Design the finger nut that opens and closes the water drain under a compressed air filter's bowl, 60,000 a year. Taking the underside of the bowl's 16 mm drain boss as datum, the nut is held between that boss and a guard floor whose top lies 2.5 mm below it, 2.5 mm thick with a 16.4 mm hole; it drives a non-turning M8 × 1.25 stem, threaded from 3.3 to 14 mm down, which must rise 2.5 mm against 127 N at 20 bar. The stem carries a 12 mm clip, 2.5 to 3.2 mm down when shut, and a barb whose hose, up to 10 mm across, may reach up to 15 mm below datum and rises with the stem, all in water and oil mist at 5 to 50 °C.

To lift the stem the nut pushes down on the guard floor; to close it, it pulls up against the boss. A 19 mm flange, 1.8 mm thick, does both and cannot pass the 16.4 mm hole. Opening shears it by only 127 N / (π × 16 × 1.8 mm²) = 1.4 MPa. It leaves 0.7 mm of float, about half an idle turn, before the two turns that raise the stem 2.5 mm.

Acetal slides easily on the floor and keeps its thread size when wet. Injection moulding forms the M8 thread in the tool, which suits 60,000 a year.

The top is bored about 12.7 mm wide and 4 mm deep, so the nut turns freely round the 12 mm clip. Below, a 10 mm recess takes the end of the hose. Its 3.2 mm depth is the stem's lift plus the nut's float; without it the nut could push the hose 3.2 mm down the barb.

The nut is 15 mm long, which leaves 10 mm below the guard for the fingers, with sixteen grooves for grip.

The part in CadQuery (millimetres):

```python
"""Drain nut."""

import cadquery as cq

GUARD_L = 106
GUARD_WALL = 2.5
BOWL_FLOOR = -90
BOWL_BOSS = 11
DRAIN_NUT_D = 16
DRAIN_NUT_L = 15
DRAIN_RIBS = 16
DRAIN_D = 8
DRAIN_LIFT = 2.5
NUT_FLOAT = 0.7
HOSE_ROOM, HOSE_DEPTH = 10, DRAIN_LIFT + NUT_FLOAT


r, flange = DRAIN_NUT_D / 2, GUARD_L - GUARD_WALL + BOWL_FLOOR - BOWL_BOSS - NUT_FLOAT
nut = (
    cq.Workplane("XZ")
    .polyline([(DRAIN_D / 2, -DRAIN_NUT_L), (r - 1.2, -DRAIN_NUT_L), (r - 0.2, 1 - DRAIN_NUT_L), (r, -flange), (r + 1.5, -flange), (r + 1.5, 0), (6.4, 0),
               (6.3, -4), (DRAIN_D / 2, -4)])
    .close()
    .revolve(360, (0, 0), (0, 1))
)

# a hose rises into this recess with the barb
recess = cq.Solid.makeCone(HOSE_ROOM / 2 + 0.1, HOSE_ROOM / 2, HOSE_DEPTH)
nut = nut.cut(cq.Workplane(obj=recess).translate((0, 0, -DRAIN_NUT_L)))

groove = cq.Solid.makeCone(0.95, 0.7, DRAIN_NUT_L - 6)
grooves = (
    cq.Workplane("XY", origin=(0, 0, -DRAIN_NUT_L))
    .polarArray(r, 0, 360, DRAIN_RIBS)
    .eachpoint(lambda loc: groove.moved(loc), True)
)
nut = nut.cut(grooves)

result = nut
```
